Design the piece that takes torque from a sliding gear and passes it to an axle and to a chain for a second axle.

Positions count along the axle from the chain's middle plane, toward the gear.
- Axle: 11.95 mm ground, with a flat 4.2 mm wide, 5 mm from the axis, centred at 6.3 mm.
- Chain: ISO 606 04C, 6.35 mm pitch, 3.1 mm between inner plates, plates 6 mm high. The other sprocket has 13 teeth, and both axles turn alike.
- Gear: hexagon bore 15 mm across flats, 12 mm long. It rests against a shoulder at 9.5 mm and slides 6.2 mm away from it.
- Behind it: a spring of 17.6 mm inside diameter, then a 15 mm bore washer, held by a 15 × 1 circlip whose near face is at 40.5 mm.
- Torque up to 4.7 N m; greased, enclosed.
- 400 a year.

One piece carries the chain teeth, the gear's slideway and the spring's seat, so all three stay true to one bore. It is turned from C45, with sleeve and bore in one chucking; the 13 teeth and the hexagon are then milled.

The teeth are 2.8 mm wide, to enter 3.1 mm between the plates. The hub behind them is 18.5 mm in diameter: it stays 0.6 mm inside the chain's plates, which come nearest midway between their pins, and leaves 3.25 mm of wall for an M4 set screw onto the axle's flat. Its end is the gear's shoulder.

The hexagon is 14.95 mm across flats, with its corners turned to 17 mm so the spring passes over them. It is 19.2 mm long, 1 mm more than the gear needs when drawn back. Beyond it the sleeve is round, 14.9 mm, for the washer. The circlip groove leaves 1.15 mm of wall over the 12 mm bore; it carries only the spring's push, not the torque.

CAD program (CadQuery, mm):

```python
"""Drive sprocket.

Z runs along the axle toward the gear; z = 0 is the teeth's far face, 1.4 mm short of the chain's middle plane.
Names that end in _Y count along the axle from the machine's middle, where the chain's middle plane is at -27.5.
"""

from math import cos, dist, pi, radians, sin
import cadquery as cq

RUN = 0.05  # play of the hexagon in the gear's bore
LEAD = 0.5  # lead-in chamfers
CHAIN_PITCH = 6.35
CHAIN_Y = -27.5
ROLLER_D = 3.3
SPROCKET_Z, SPROCKET_D, SPROCKET_T, SPROCKET_HUB, ROLLER_SEAT, SPROCKET_FLANK = 13, 29, 2.8, 18.5, 1.7, 30
CHAIN_R, SPROCKET_Y = CHAIN_PITCH / 2 / sin(pi / SPROCKET_Z), CHAIN_Y - SPROCKET_T / 2
AXLE_D = 12
FLAT_Y = -21.2
GEAR_Y = -17.5
GEAR_LAND = 0.5
GEAR_L = 11.5
SLEEVE_HEX = 15
SPRING_L = 18
SPRING_Y, SPRING_SEAT_T = GEAR_Y + GEAR_L, 1
CLIP_Y, CLIP_T, CLIP_GROOVE = SPRING_Y + SPRING_L + SPRING_SEAT_T, 1, (14.3, 1.1)  # DIN 471, 15 x 1
GEAR_SLIDE = 6.2


def polar(r, angle):
    return r * cos(radians(angle)), r * sin(radians(angle))


def profile(start, *lands):
    """The (diameter, z) corners of a turned outside."""
    points = []
    for d, end, *chamfers in lands:
        first, last = chamfers or (0, 0)
        (r0, z0), (r1, z1) = (c if isinstance(c, tuple) else (c, c) for c in (first, last))
        for point in ((d - 2 * r0, start), (d, start + z0), (d, end - z1), (d - 2 * r1, end)):
            if not points or dist(point, points[-1]) > 0.001:
                points.append(point)
        start = end
    return points


SPROCKET_L, SLEEVE_AT, SLEEVE_L = (y - SPROCKET_Y for y in (GEAR_Y - GEAR_LAND, SPRING_Y + GEAR_SLIDE + 1, CLIP_Y + CLIP_T + 2))
SPROCKET_LANDS = ((SPROCKET_D, SPROCKET_T, (1.5, LEAD), (1.5, LEAD)), (SPROCKET_HUB, SPROCKET_L, 0, 0.3))
CLIP_END = CLIP_Y + CLIP_T - SPROCKET_Y
DRIVE_SPROCKET = profile(0, *SPROCKET_LANDS, (17, SLEEVE_AT, 0, 0.8), (SLEEVE_HEX - 0.1, CLIP_END - CLIP_GROOVE[1]), (CLIP_GROOVE[0], CLIP_END),
                         (SLEEVE_HEX - 0.1, SLEEVE_L, 0, 0.3))
AXLE_BORE = [(AXLE_D + 2 * 0.3, SLEEVE_L), (AXLE_D, SLEEVE_L - 0.3), (AXLE_D, 0)]


def gap_side(r, reach):
    """One side of a sprocket's gap on +x, at r from the roller's centre: where it leaves the seat, and a point that far out along the flank."""
    x, y = polar(r, 90 + SPROCKET_FLANK)
    dx, dy = polar(reach, SPROCKET_FLANK)
    return (CHAIN_R + x, y), (CHAIN_R + x + dx, y + dy)


# turned outside and reamed bore
sprocket = (
    cq.Workplane("XZ")
    .polyline([(d / 2, z) for d, z in DRIVE_SPROCKET + AXLE_BORE])
    .close()
    .revolve(360, (0, 0, 0), (0, 1, 0))
)

# teeth
foot, tip = gap_side(ROLLER_SEAT, ROLLER_D)
gap = (
    cq.Workplane("XY")
    .moveTo(*foot)
    .lineTo(*tip)
    .lineTo(tip[0], -tip[1])
    .lineTo(foot[0], -foot[1])
    .threePointArc((CHAIN_R - ROLLER_SEAT, 0), foot)
    .close()
    .extrude(SPROCKET_T)
)
for k in range(SPROCKET_Z):
    sprocket = sprocket.cut(gap.rotate((0, 0, 0), (0, 0, 1), 180 + 360 * k / SPROCKET_Z))

# hexagon of the sleeve
waste = (
    cq.Workplane("XY", origin=(0, 0, SPROCKET_L))
    .circle(SLEEVE_HEX - RUN)
    .polygon(6, (SLEEVE_HEX - RUN) / cos(pi / 6))
    .extrude(SLEEVE_AT - SPROCKET_L)
)
sprocket = sprocket.cut(waste)

# tapped hole in the hub
tapped = cq.Workplane("XZ", origin=(0, SPROCKET_HUB / 2, FLAT_Y - SPROCKET_Y)).circle(4 / 2).extrude(4 + 0.3)
result = sprocket.cut(tapped)
```
